A spraying drone of 23.7 kg stands on two skids. The legs of each side are close together, so the skid has to give the machine its length on the ground.
- Datum: the skid's middle. Two bonded joints, each 52 mm long with a 20.7 mm bore, sit at 52 mm to either side.
- Stretchy rubber feet slip over both ends.
- Contact with the ground at least 200 mm fore and aft; overall no more than 520 mm.
- On rough ground the whole weight may rest on one end.
- Mud, pesticide residue, hosing down.
- Yearly need: 20,000.

The joints ask for a round bar or tube of about 20.6 mm, and a stock tube of 20.64 mm fits them as it comes. It only has to be sawn and painted.

I make it 456 mm long, so each end stands 228 mm from the middle and the feet reach past the 200 mm asked for. The free end then projects 150 mm from the joint.

With all 232 N on that end the tube sees 35 N m. A wall of 0.8 mm gives 238 mm³, hence 147 MPa, about half the yield of 6061-T6. A stronger alloy or a thicker wall would only add cost or weight. There are no holes, since the joints are bonded and the feet grip by stretch.

The model, in build123d:

```python
"""Skid. x runs along it from one end, so its middle is at x = 228."""

from build123d import *

SKID_D = 20.637
TUBE_WALL = 0.8
SKID_L = 456
ALONG_X = Plane.YZ


def spun(profile, at=Plane.XY, mode=Mode.ADD):
    """Revolves corners (radius, height) about the z axis of a place."""
    with BuildPart() as feature:
        with BuildSketch(Plane.XZ):
            Polygon(*profile, align=None)
        revolve(axis=Axis.Z)
    add(at * feature.part, mode=mode)


def ring(inner, outer, z0, z1, at=Plane.XY, mode=Mode.ADD):
    spun([(inner / 2, z0), (outer / 2, z0), (outer / 2, z1), (inner / 2, z1)], at, mode)


def tube(d, wall, length):
    ring(d - 2 * wall, d, 0, length, ALONG_X)


with BuildPart() as skid:
    tube(SKID_D, TUBE_WALL, SKID_L)

result = skid.part
```
